- Job: pass a sideways knock from a bumper strut into the chassis of a driverless carrier.
- Chassis side: the flat outer face of a 15 mm steel web, whose lower edge is 125 mm above the floor.
- Strut side: the square end of an aluminium profile 20 mm wide, from 20 to 100 mm above the floor. It has M5 threads in its end at 50 and 90 mm, on its centreline.
- Load: 5 kN along the strut, centred 60 mm above the floor.
- Room: at least 20 mm of floor clearance. A battery tray is lowered past it, with a notch 56 mm wide centred on the strut.
- Wet tyres and dirt reach it.
- 150 needed a year.

The strut pushes 65 mm below the web's lower edge, so this piece is a short cantilever. A flat plate of S235, 50 x 150 x 15 mm, is enough: 5,000 x 65 / (50 x 15²/6) = 173 MPa at the web's edge, below the 235 MPa yield. At 10 mm thick the same knock would give 390 MPa.

It laps the web by 50 mm, which gives the weld its length, and ends 25 mm above the floor. The 50 mm width leaves 3 mm each side in the tray's notch.

Two 5.5 mm holes at 50 and 90 mm take the M5 screws into the strut. They only hold it in place, since the knock presses the strut against the plate. Both lie below the most stressed section. The plate is laser-cut with 3 mm corners, tumbled, drilled in a jig and painted with the chassis.

The model, in CadQuery:

```python
"""Strut lug. It is drawn lying flat: y is the height above the floor, and the face on z = 0 goes against the web."""

import cadquery as cq

RAIL_Z = 60
RAIL_SLOTS = (-30, -10, 10, 30)
STRUT_LUG_W = 50
STRUT_LUG_T = 15
WEB_LOW = 125
TOE_Z = 25

HANGER_ZS = [RAIL_Z + RAIL_SLOTS[k] for k in (1, 3)]
radius = 3

result = (
    cq.Workplane("XY", origin=(0, TOE_Z, 0))
    .box(STRUT_LUG_W, WEB_LOW + 50 - TOE_Z, STRUT_LUG_T, centered=(True, False, False))
    .edges("|Z")
    .fillet(radius)
    .faces(">Z")
    .workplane(origin=(0, 0, 0))
    .pushPoints([(0, z) for z in HANGER_ZS])
    .hole(5.5)
)
```
